Three phases and the neutral of one 400 V, 63 A supply enter a transfer switch through this terminal housing, needed 40,000 times a year, with the neutral in the left outer way on one side of the switch and in the right one on the other. Four clamps sit at 18 mm pitch, each a steel cage 13.6 × 9 mm that an M5 screw lifts by 7 mm at 2.5 N m, the 8 mm screw head ending 41.6 mm in front of the base plate; cables up to 25 mm² come from above, and barbed copper tongues 8 × 2.5 mm from below with their rear face at 25.5 mm, of which the neutral one has no other support. The housing is held by two M4 screws 54 mm apart, 11.5 mm above the clamps' line, has 77 mm of width, and must keep a 12 mm test finger with a 4 mm tip radius off live metal.

The housing insulates four clamps and also takes their tightening torque, so it is moulded in flame-retardant PA6 with 30% glass. The cells, 15 × 9.4 mm at their roof, open to the rear. One core forms them, the cages go in from there, and the cell walls stop a cage from turning at 2.5 N m.

Cable mouths are 8.6 × 7 mm, with 2.6 mm barriers between them. The tongue slots are 0.04 mm tight. Beside each slot stand two spring arms 1.2 mm thick, behind which the barbs catch.

Pressing on the neutral's clamp screw would tip its tongue in a wall only 1.6 mm thick. A ribbed hood therefore holds the tongue's front as far as 9.6 mm from the screw. Both outer ways have one, so the same block serves either side.

The screwdriver holes are 6.8 mm. The clamp screws are slotted for a blade 1.2 × 6.5 mm, whose corners span 6.6 mm, so a full-width blade would jam in holes of 6.5 mm. The finger's tip sinks 1.9 mm into a hole of 6.8 mm, and the screw head lies 3.2 mm below its rim, which leaves 1.3 mm.

CAD program (CadQuery, mm):

```python
"""Supply block."""

from math import radians, tan
import cadquery as cq

DRAFT = 0.6
WALL = 2
M4_CLEAR = 4.5
PLAY = 0.1  # the hood's rib stops this far short of the hood's end
TIGHT = 0.04  # holds a tab, peg or tongue in insulation for handling; once fitted, each is shut in or barbed
PITCH = 18
BLOCK_H = 13
BLOCK_D = 46
BLOCK_END = 11.2
FLANGE_TOP, FLANGE_T, FLANGE_SCREW, EAR_T = 16.2, 7, 11.5, 4
BARRIER_T, BARRIER_D, BARRIER_R, BARRIER_EDGE, BARRIER_INSET = 2.6, 29, 8, 0.7, 0.2
WELL_D, WELL_DEEP, WELL_TAPER, TROUGH, DRIVER_HOLE = 10.2, 1.2, 25, (7.6, 0.6), 6.8  # a blade 1.2 x 6.5 enters, and the IEC 60529 finger stays 1.3 off the screw's head
CELL = (15, 9.4)  # room for a cage
MOUTH_W, MOUTH_H = 8.6, 7
BAR_W, BAR_T, BAR_D = 8, 2.5, 25.5  # tongues in all clamps; BAR_D is their rear face
PAWL_L, PAWL_T, PAWL_SLIT = 9, 1.2, 1  # spring arms in the supply block's wall, which the barbs push aside
HOOD_END, HOOD_T, HOOD_RIB = 9.6, 2, (2.6, 43)  # in front of a neutral tongue: reach from the screw, thickness, width and depth of its rib
CLAMP_L = 11
CLAMP_HEAD_H = 2.6
CELL_ROOF = BAR_D + BAR_T + CLAMP_L + CLAMP_HEAD_H + 0.1
SIDES = (-1, 1)


def level(z):
    return cq.Workplane("XY", origin=(0, 0, z))


def upright(y):
    """Workplane in X and Z; it extrudes toward -Y."""
    return cq.Workplane("XZ", origin=(0, y, 0))


def rounded_pads(w, h, r, spots):
    pad = cq.Sketch().rect(w, h).vertices().fillet(r)
    return level(0).placeSketch(*[pad.moved(cq.Location((x, y, 0))) for x, y in spots])


def lean(height, draft=DRAFT):
    return height * tan(radians(draft))


def way_spots(ways):
    return [((k - (ways - 1) / 2) * PITCH, 0) for k in range(ways)]


def clamp_cells(ways):
    w, h = CELL[0] + 2 * lean(CELL_ROOF), CELL[1] + 2 * lean(CELL_ROOF)
    return rounded_pads(w, h, 0.9, way_spots(ways)).extrude(CELL_ROOF, taper=DRAFT)


def terminal_body(ways):
    """A row of clamp cells, open to the rear; cables come in from +Y and tongues from -Y."""
    spots = way_spots(ways)
    mouths = [(x, BAR_D - MOUTH_H / 2) for x, _ in spots]
    tongues = [(x, BAR_D + BAR_T / 2) for x, _ in spots]
    return (
        level(0)
        .rect((ways - 1) * PITCH + 2 * BLOCK_END, BLOCK_H + lean(BLOCK_D))
        .extrude(BLOCK_D, taper=DRAFT)
        .edges(">Z")
        .fillet(0.5)
        .cut(clamp_cells(ways))
        .cut(level(BLOCK_D).rect((ways - 1) * PITCH, TROUGH[0]).extrude(-TROUGH[1], taper=DRAFT))
        .cut(level(BLOCK_D).pushPoints(spots).circle(WELL_D / 2).extrude(-WELL_DEEP, taper=WELL_TAPER))
        .cut(level(CELL_ROOF).pushPoints(spots).circle(DRIVER_HOLE / 2).extrude(BLOCK_D - CELL_ROOF))
        .cut(upright(0).pushPoints(mouths).rect(MOUTH_W, MOUTH_H).extrude(-BLOCK_H))
        .cut(upright(0).pushPoints(tongues).rect(BAR_W, BAR_T - TIGHT).extrude(BLOCK_H))
    )


def pawl_slit():
    """Frees the spring arm on one edge of a tongue; the arm's root is at the rear."""
    near, far, root, tip = PAWL_T / 2, PAWL_T / 2 + PAWL_SLIT, BAR_D - PAWL_L, BAR_D + BAR_T
    slit = [(-far, root), (-near, root), (-near, tip), (near, tip), (near, root), (far, root),
            (far, tip + PAWL_SLIT), (-far, tip + PAWL_SLIT)]
    return cq.Sketch().polygon(slit + slit[:1]).vertices().fillet(0.4 * PAWL_SLIT)


def tongue_hood():
    """A neutral tongue has no second clamp: this keeps a screwdriver's thrust from tipping it in its slot."""
    wall, face, (rib_t, rib_end) = BLOCK_H / 2 - 0.5, BAR_D + BAR_T, HOOD_RIB
    rib = [(-wall, face), (-HOOD_END, face), (-HOOD_END, face + HOOD_T), (-wall, rib_end)]
    rib_y0, rib_y1 = PLAY - HOOD_END, -wall
    return (
        level(face + HOOD_T / 2)
        .center(0, (rib_y0 + rib_y1) / 2)
        .rect(rib_t, rib_y1 - rib_y0)
        .extrude(rib_end - face, taper=DRAFT)
        .intersect(cq.Workplane("YZ").polyline(rib).close().extrude(rib_t, both=True))
        .union(
            upright(-wall)
            .center(0, face + (HOOD_T - TIGHT) / 2)
            .rect(BAR_W, HOOD_T)
            .extrude(HOOD_END - wall, taper=DRAFT)
        )
    )


seat_w, seat_l, seat_y = 8.6, 10, FLANGE_SCREW + 0.6
core_h, core_y, core_w, end_core_w, end_core_x = 7.6, FLANGE_SCREW - 0.8, 42, 3, 34.3  # the flange is cored from the rear
half, root, hood = 1.5 * PITCH + BLOCK_END, BLOCK_H / 2 - 0.5, tongue_hood()
screws, end = [(s * 1.5 * PITCH, FLANGE_SCREW) for s in SIDES], half - BARRIER_T / 2 - BARRIER_INSET

barrier_top = FLANGE_TOP - BARRIER_INSET
barrier = (
    level(FLANGE_T)
    .center(0, (root + barrier_top) / 2)
    .rect(BARRIER_T, barrier_top - root)
    .extrude(BARRIER_D - FLANGE_T, taper=DRAFT)
    .edges(">Z")
    .edges(">Y")
    .fillet(BARRIER_R)
)
# the two curved edges of the rounded corner; the fillet runs on along the straight ones
barrier = barrier.edges(
    cq.selectors.BoxSelector(
        (-BARRIER_T, barrier_top - 0.75 * BARRIER_R, BARRIER_D - 0.625 * BARRIER_R),
        (BARRIER_T, barrier_top - 0.125 * BARRIER_R, BARRIER_D - 0.125 * BARRIER_R),
    )
).fillet(BARRIER_EDGE)

part = (
    level(0)
    .center(0, (root + FLANGE_TOP) / 2)
    .rect(2 * half, FLANGE_TOP - root)
    .extrude(FLANGE_T, taper=DRAFT)
)
for x in (-end, -PITCH, 0, PITCH, end):
    part = part.union(barrier.translate((x, 0, 0)))

seats = [(x, seat_y) for x, _ in screws]
end_cores = [(s * end_core_x, core_y) for s in SIDES]
part = (
    part.cut(level(FLANGE_T).pushPoints(seats).rect(seat_w, seat_l).extrude(EAR_T - FLANGE_T, taper=DRAFT))
    .cut(rounded_pads(core_w, core_h, 0.6, [(0, core_y)]).extrude(FLANGE_T - WALL, taper=DRAFT))
    .cut(rounded_pads(end_core_w, core_h, 0.6, end_cores).extrude(FLANGE_T - WALL, taper=DRAFT))
    .cut(level(0).pushPoints(screws).circle(M4_CLEAR / 2).extrude(EAR_T))
    .union(terminal_body(4))
)
for x, _ in way_spots(4)[::3]:
    part = part.union(hood.translate((x, 0, 0)))

slit = pawl_slit()
slits = [
    slit.moved(cq.Location((x + s * (BAR_W + PAWL_T) / 2, 0, 0)))
    for x, _ in way_spots(4)
    for s in SIDES
]
part = part.cut(upright(0).placeSketch(*slits).extrude(BLOCK_H))

result = part
```
